A strain wave gear in a robot's wrist needs its outer side closed, and its input shaft carried there. Take the outer face of the gear's toothed ring as zero, outward positive.

The ring sits in a 60 mm bore that runs on to +8.5 mm. Eight M3 screws on a 54 mm circle come through your part and the ring into the housing, the first at 22.5°. Inside, the gear's flexible cup leaves a 42.8 mm opening, and its cam starts at −1.5 mm. The shaft's bearing, 15 × 28 × 7, lies at +3 to +10 mm, with a 20 × 28 × 4 lip seal right behind it. A second, smaller bearing in the wrist, centred at about −27 mm, carries the shaft's inner end. A belt pulley with an 18 mm hub has its 33 mm rim at +11.5 mm.

The belt pulls with about 100 N, centred at +16.5 mm. The shaft must run true to the ring within 0.025 mm, at up to 5,500 rpm, about 25 °C warmer than when fitted. 1,500 a year.

Concentricity decides the shape. The rim that fits the housing and the bore for the bearing are both turned on one piece of 6061 bar, and run true within 0.025 mm. The rim is 60 mm with 0.01 of clearance and 4 mm thick. It also clamps the toothed ring under the eight screws, which pass through 3.4 mm holes.

One 28 mm bore, 11 mm deep, takes bearing and seal from the gear side. It starts at −1 mm, on a 34 mm collar that enters the cup and stays 0.5 mm off the cam. The bearing is pressed by 0.01 mm. At 25 °C warmer, aluminium outgrows the steel ring by about 0.008 mm, which uses up most of that. So a 1 mm lip at the outer end, open to 24.5 mm, keeps the bearing from creeping toward the pulley. The boss round it is 36 mm and ends at +11 mm, 0.5 mm short of the pulley's rim.

The part in build123d (millimetres):

```python
"""Bend bearing cap. z runs outward from the wrist's centre; the outer face of the gear's toothed ring, the brief's zero, is at z = 44.5."""

from math import cos, radians, sin, tan
from typing import NamedTuple
from build123d import *

PITCH = {3: 0.5, 4: 0.7, 5: 0.8, 6: 1.0, 8: 1.25, 10: 1.5, 12: 1.75, 14: 2.0, 16: 2.0}  # ISO coarse threads
CLEAR = {3: 3.4, 4: 4.5, 5: 5.5, 6: 6.6, 8: 9, 10: 11, 14: 15.5, 16: 18}  # clearance holes


class Holes(NamedTuple):
    """Like holes on a face whose z looks out of the metal. A counterbore (diameter, height) stands on that face."""

    face: Plane
    points: list
    d: float
    depth: float
    kind: str = "through"  # or "drilled", "tapped", "tapped through", "reamed", "reamed through"
    counterbore: tuple = ()

    def places(self, lift=0):
        return [self.face.location * Pos(x, y, lift) for x, y in self.points]

    def from_behind(self):
        return self._replace(face=Plane(self.face.location * Pos(0, 0, -self.depth) * Rot(180, 0, 0)), points=[(x, -y) for x, y in self.points])

    @property
    def drill_d(self):
        return round(self.d - PITCH[self.d], 2) if "tapped" in self.kind else self.d

    @property
    def drill_depth(self):
        return self.depth + 3 * PITCH[self.d] if self.kind == "tapped" else self.depth


class Turned(NamedTuple):
    """A turned piece along z: where it starts, and its outer and inner steps as (diameter, where the step ends)."""

    start: float
    outside: list
    inside: list = ()
    edge: float = 0.5

    @property
    def end(self):
        return self.outside[-1][1]

    def line(self, side):
        """The outer (1) or inner (-1) line as (radius, z), with a lead-in on every corner that stands out."""
        steps, points, z0 = self.outside if side > 0 else self.inside, [], self.start
        for k, (d, z1) in enumerate(steps):
            before = side * (d - steps[k - 1][0]) / 2 if k else d
            after = side * (d - steps[k + 1][0]) / 2 if k + 1 < len(steps) else d
            a, b = (min(self.edge, rise / 2, (z1 - z0) / 3) if rise > 0 and d else 0 for rise in (before, after))
            points += [(d / 2 - side * a, z0), (d / 2, z0 + a)] if a else [(d / 2, z0)]
            points += [(d / 2, z1 - b), (d / 2 - side * b, z1)] if b else [(d / 2, z1)]
            z0 = z1
        return points or [(0, self.start), (0, self.end)]


class StrainWave(NamedTuple):
    """A strain wave component set. z runs from the circular spline's input face toward the output."""

    d: float
    width: float
    circle: float
    screws: int
    cup_d: float
    length: float
    boss_circle: float
    boss_bore: float
    cam_z: float
    ratio: int

    @property
    def spline_points(self):
        return ring(self.circle, self.screws, 180 / self.screws)

    @property
    def boss_points(self):
        return ring(self.boss_circle, 6)


def polar(r, angle):
    return r * cos(radians(angle)), r * sin(radians(angle))


def ring(d, count, first=0):
    return [polar(d / 2, first + 360 * k / count) for k in range(count)]


def face(way, x=0, y=0, z=0):
    """The plane through a point that looks along +x, -y and so on. Its own x is y on the x faces, and x on the others."""
    normal = [(1 if way[0] == "+" else -1) * (way[1] == a) for a in "xyz"]
    return Plane((x, y, z), (0, 1, 0) if way[1] == "x" else (1, 0, 0), normal)


CLOSE_FIT = 0.01  # clearance on the diameter, where a fit centres a part of a strain wave gear or lets a bearing ring slide
PRESS = 0.01  # a bearing ring's interference; each such ring also has a shoulder
BEND_INPUT_SEAL = (20, 28, 4)
WAVE_17 = StrainWave(d=60, width=6.5, circle=54, screws=8, cup_d=44, length=24.5, boss_circle=27, boss_bore=19, cam_z=1.5, ratio=80)
INPUT_BEARING = (15, 28, 7)
PULLEY_Y = 54.5
BEND_CUP_Y = 20
BEND_SPLINE_Y = BEND_CUP_Y + WAVE_17.length
INPUT_BEARING_Y = PULLEY_Y - INPUT_BEARING[2]
BEND_CAP = Turned(
    INPUT_BEARING_Y - BEND_INPUT_SEAL[2], [(34, BEND_SPLINE_Y), (WAVE_17.d - CLOSE_FIT, 48.5), (36, PULLEY_Y + 1)], [(INPUT_BEARING[1] - PRESS, PULLEY_Y), (24.5, PULLEY_Y + 1)], 0.3)
BEND_CAP_HOLES = Holes(face("+z", z=48.5), WAVE_17.spline_points, CLEAR[3], 4)


def spin(points, plane=Plane.XY, radius=0, mode=Mode.ADD):
    """Revolves (radius, height) points about the plane's z; corners off the axis are rounded if a radius is given."""
    with BuildSketch(Plane(plane.origin, plane.x_dir, -plane.y_dir)) as sketch:
        Polygon(*points, align=None)
        if radius:
            fillet([v for v in sketch.vertices() if v.X > 1e-6], radius)
    revolve(sketch.sketch, Axis(plane.origin, plane.z_dir), mode=mode)


def turn(piece):
    spin(piece.line(1) + piece.line(-1)[::-1])


def hole_shape(holes):
    r, core = holes.d / 2, holes.drill_d / 2
    mouth = [(0, holes.counterbore[1]), (holes.counterbore[0] / 2, holes.counterbore[1]), (holes.counterbore[0] / 2, 0), (r, 0)] if holes.counterbore else [(0, 0.5), (r, 0.5)]
    if holes.kind == "tapped":
        foot = [(r, -holes.depth), (core, -holes.depth), (core, -holes.drill_depth), (0, -holes.drill_depth - core * tan(radians(20)))]
    elif holes.kind == "reamed":
        foot = [(r, -holes.depth), (r - 0.1, -holes.depth), (r - 0.1, -holes.depth - 1), (0, -holes.depth - 1 - (r - 0.1) * tan(radians(20)))]
    elif holes.kind == "drilled":
        foot = [(r, -holes.depth), (0, -holes.depth - r * tan(radians(20)))]
    else:
        foot = [(r, -holes.depth - 0.5), (0, -holes.depth - 0.5)]
    with BuildPart() as part:
        spin(mouth + foot)
    return part.part


def drill(*patterns):
    for holes in patterns:
        shape = hole_shape(holes)
        add([place * shape for place in holes.places()], mode=Mode.SUBTRACT)


def turned(piece, *patterns):
    with BuildPart() as part:
        turn(piece)
        drill(*patterns)
    return part.part


result = turned(BEND_CAP, BEND_CAP_HOLES)
```
